Driven by a reducer at one end, this arm of a delta robot swings two parallel rods at the other, from 45° above level to 40° below. From the shoulder axis and the arm's mid-plane, the reducer's output face is 23 mm to one side (20 mm recess, 4 deep; seven M5 threads and a 5 mm dowel, evenly spaced on 31.5 mm), and the rods' balls sit 225 mm out and 45 mm to either side, on M8 studs whose shoulders are 24 mm from the ball's centre. A 12.5 mm spring hangs between the rods 34 mm below the balls, a 4 mm hose is clipped underneath with M4 screws, and a 5 mm pin at 36.5 mm locks the arm level. Each rod pulls with up to 93 N, or 282 N before its joint parts; end stops on the reducer's side, 33 to 51 mm from the axis, strike a 10 mm wide lug, 8° below straight back, with 15 kN. Make 240 a year.

Low inertia matters along the beam and strength at the lug. Milling from 7075-T6 plate gives both without a die.

The lug is part of the hub. It is weakest in its root fillets, 32 mm from the axis, where 15 kN at a lever of 10 mm bends the 10.4 × 23 mm section to about 360 MPa. 6061-T6 would yield there.

The beam is 28 mm deep and widens from 20 mm at the hub to a 42 mm crosspiece, which puts both stud shoulders in place. Three pockets from below leave walls of 3 mm. When both joints part, 2 × 282 N at a lever of 180 mm gives about 100 MPa at the first pocket. An arch under the elbow clears the spring.

A 19.97 mm spigot centres the hub in the reducer's recess. Hub face, spigot, dowel hole and the first stud's seat are cut in one set-up. The second stud's seat is cut from the other side, with the arm located by that face, spigot and dowel hole, which keeps the line of the balls parallel to the shoulder axis.

The model, in FreeCAD:

```python
"""Upper arm."""

import math

import FreeCAD as App
import Part
from FreeCAD import Vector

SIDES = (-1, 1)
ARM_L = 225
LOBE_FRONT = 26
DOWEL_D = 5
DOWEL_DEPTH = 7
DOWEL_SEAT = DOWEL_DEPTH + 1
HOSE_TAP = 9
STUD_TAP = 17
CAP = {3: (5.5, 2.5, 0.5, 3.4, 6.5), 4: (7, 3, 0.7, 4.5, 8), 5: (8.5, 4, 0.8, 5.5, 10), 6: (10, 5, 1, 6.6, 11), 8: (13, 6, 1.25, 9, 15)}
CLEAR = {d: row[3] for d, row in CAP.items()}
CBORE = {d: row[4] for d, row in CAP.items()}
BRACKET_T = 14
BRACKET_BACK = LOBE_FRONT + BRACKET_T
REDUCER_NOSE = 17
OUTPUT_PCD = 31.5
HUB_R, HUB_BLEND_R, HUB_FACE = 28, 18, BRACKET_BACK - REDUCER_NOSE
ARM_H, ELBOW_R, ARM_NOSE_R = 28, 9.5, 150
ARCH_R, ARCH_TOP, ARCH_BLEND_R = 42, 4, 60
ROOT_W, CROSS_W, ARM_CHAMFER = 20, 42, 1
ARM_TAPER = [(44, ROOT_W / 2), (188, 17), (212, CROSS_W / 2)]  # x, half width
ZERO_HOLE_X = 36.5  # a 5 mm pin through arm and bracket sets the arm level
SPIGOT_D, SPIGOT_H, HUB_BORE, HUB_SINK = 19.97, 3, 12, 15
LUG_REACH, LUG_W, LUG_ANGLE, LUG_R, LUG_TIP_R = 52, 10, 188, 8.5, 1
ARM_POCKETS, ARM_WALL, ARM_POCKET_R = [(45, 72), (88, 119), (135, 168)], 3, 4.5
HOSE_SCREWS = (80, 127)

Y_AXIS = Vector(0, 1, 0)


def polar(r, angle):
    return r * math.cos(math.radians(angle)), r * math.sin(math.radians(angle))


OUTPUT_DOWEL, *OUTPUT_HOLES = [polar(OUTPUT_PCD / 2, a) for a in range(0, 360, 45)]


def line(start, end):
    return Part.LineSegment(start, end).toShape()


def arc(start, end, center):
    """The shorter arc about center from start to end."""
    radius = (start - center).Length
    middle = center + ((start - center) + (end - center)).normalize() * radius
    return Part.Arc(start, middle, end).toShape()


def arm_outline():
    """The arm from the side: hub, beam, the arch that clears the spring, and the crosspiece."""
    half, elbow = ARM_H / 2, Vector(ARM_L, 0, 0)
    blend_x = math.sqrt((HUB_R + HUB_BLEND_R) ** 2 - (half + HUB_BLEND_R) ** 2)
    blends = [Vector(blend_x, 0, s * (half + HUB_BLEND_R)) for s in SIDES]
    on_hub = [Vector(b).normalize() * HUB_R for b in blends]
    nose = Vector(ARM_L - math.sqrt((ARM_NOSE_R - ELBOW_R) ** 2 - (ARM_NOSE_R - half) ** 2), 0, half - ARM_NOSE_R)
    arch = Vector(ARM_L - math.sqrt((ARCH_R + ELBOW_R) ** 2 - (ARCH_R - ARCH_TOP) ** 2), 0, ARCH_TOP - ARCH_R)
    belly = Vector(arch.x - math.sqrt((ARCH_R + ARCH_BLEND_R) ** 2 - (ARCH_BLEND_R - half - arch.z) ** 2), 0, ARCH_BLEND_R - half)
    over = elbow + (elbow - nose).normalize() * ELBOW_R
    under = elbow + (arch - elbow).normalize() * ELBOW_R
    turn = arch + (belly - arch).normalize() * ARCH_R
    top = [Vector(x, 0, half) for x in (blend_x, nose.x)]
    bottom = [Vector(x, 0, -half) for x in (belly.x, blend_x)]
    return Part.Face(Part.Wire([
        Part.Arc(on_hub[0], Vector(-HUB_R, 0, 0), on_hub[1]).toShape(),
        arc(on_hub[1], top[0], blends[1]),
        line(top[0], top[1]),
        arc(top[1], over, nose),
        Part.Arc(over, Vector(ARM_L + ELBOW_R, 0, 0), under).toShape(),
        arc(under, turn, arch),
        arc(turn, bottom[0], belly),
        line(bottom[0], bottom[1]),
        arc(bottom[1], on_hub[0], blends[0]),
    ]))


def boss_outline():
    """The hub with the stop lug that runs between the two buffers."""
    half, tip = LUG_W / 2, LUG_REACH - LUG_TIP_R
    root_x = math.sqrt((HUB_R + LUG_R) ** 2 - (half + LUG_R) ** 2)
    roots = [Vector(root_x, 0, s * (half + LUG_R)) for s in SIDES]
    on_hub = [Vector(r).normalize() * HUB_R for r in roots]
    on_lug = [Vector(root_x, 0, s * half) for s in SIDES]
    corners = [Vector(tip, 0, s * half) for s in SIDES]
    ends = [Vector(LUG_REACH, 0, s * (half - LUG_TIP_R)) for s in SIDES]
    centers = [Vector(tip, 0, s * (half - LUG_TIP_R)) for s in SIDES]
    outline = Part.Face(Part.Wire([
        Part.Arc(on_hub[1], Vector(-HUB_R, 0, 0), on_hub[0]).toShape(),
        arc(on_hub[0], on_lug[0], roots[0]),
        line(on_lug[0], corners[0]),
        arc(corners[0], ends[0], centers[0]),
        line(ends[0], ends[1]),
        arc(ends[1], corners[1], centers[1]),
        line(corners[1], on_lug[1]),
        arc(on_lug[1], on_hub[1], roots[1]),
    ]))
    outline.rotate(Vector(0, 0, 0), Vector(0, -1, 0), LUG_ANGLE)
    return outline


def prism(points, z, height):
    """A polygon in plan, extruded upwards from z."""
    corners = [Vector(x, y, z) for x, y in points]
    return Part.Face(Part.makePolygon(corners + corners[:1])).extrude(Vector(0, 0, height))


def arm_pocket(start, end):
    (x0, y0), (x1, y1) = ARM_TAPER[:2]
    half = [y0 + (y1 - y0) * (x - x0) / (x1 - x0) - ARM_WALL for x in (start, end)]
    points = [(start, -half[0]), (end, -half[1]), (end, half[1]), (start, half[0])]
    pocket = prism(points, ARM_H / 2 - ARM_WALL - ARM_H, ARM_H)
    return pocket.makeFillet(ARM_POCKET_R, [e for e in pocket.Edges if e.BoundBox.ZLength > 1])


plan = [(-HUB_R - 5, ROOT_W / 2), *ARM_TAPER, (ARM_L + ELBOW_R + 5, CROSS_W / 2)]
side = arm_outline()
arm = side.translated(Vector(0, -CROSS_W, 0)).extrude(Vector(0, 2 * CROSS_W, 0))
arm = arm.common(prism([(x, -y) for x, y in plan] + plan[::-1], -HUB_R - 5, 2 * (HUB_R + 5)))
# the outline edges on both flanks are the only ones that run along x
arm = arm.makeChamfer(ARM_CHAMFER, [e for e in arm.Edges if e.BoundBox.XLength > 0.1])

# beside the boss the chamfer stops short
pad = side.extrude(Vector(0, ROOT_W / 2, 0)).common(
    Part.makeCylinder(HUB_R + ARM_CHAMFER, ROOT_W / 2, Vector(0, 0, 0), Y_AXIS))
boss = boss_outline().extrude(Vector(0, HUB_FACE, 0))  # the lug, on the reducer's side only
spigot = Part.makeCylinder(SPIGOT_D / 2, SPIGOT_H, Vector(0, HUB_FACE, 0), Y_AXIS)
spigot = spigot.makeChamfer(0.5, [e for e in spigot.Edges if e.CenterOfMass.y > HUB_FACE + SPIGOT_H - 0.01])
arm = arm.fuse(pad).removeSplitter()
arm = arm.fuse(boss).removeSplitter()
arm = arm.fuse(spigot).removeSplitter()

holes = [
    Part.makeCylinder(HUB_BORE / 2, 2 * CROSS_W, Vector(0, -CROSS_W, 0), Y_AXIS),
    Part.makeCylinder(DOWEL_D / 2, 2 * CROSS_W, Vector(ZERO_HOLE_X, -CROSS_W, 0), Y_AXIS),
]
for x, z in OUTPUT_HOLES:
    base = Vector(x, -ROOT_W / 2, z)
    screw = Part.makeCylinder(CLEAR[5] / 2, ROOT_W / 2 + HUB_FACE, base, Y_AXIS)
    holes.append(screw.fuse(Part.makeCylinder(CBORE[5] / 2, HUB_SINK, base, Y_AXIS)))
x, z = OUTPUT_DOWEL
holes.append(Part.makeCylinder(DOWEL_D / 2, DOWEL_SEAT, Vector(x, HUB_FACE - DOWEL_SEAT, z), Y_AXIS))
for s in SIDES:
    holes.append(Part.makeCylinder(4, STUD_TAP, Vector(ARM_L, s * CROSS_W / 2, 0), Vector(0, -s, 0)))  # M8 for the ball studs
for start, end in ARM_POCKETS:
    holes.append(arm_pocket(start, end))
for x in HOSE_SCREWS:
    holes.append(Part.makeCylinder(2, HOSE_TAP, Vector(x, 0, -ARM_H / 2)))
for hole in holes:
    arm = arm.cut(hole)

result = arm.removeSplitter()
Part.show(result)
```
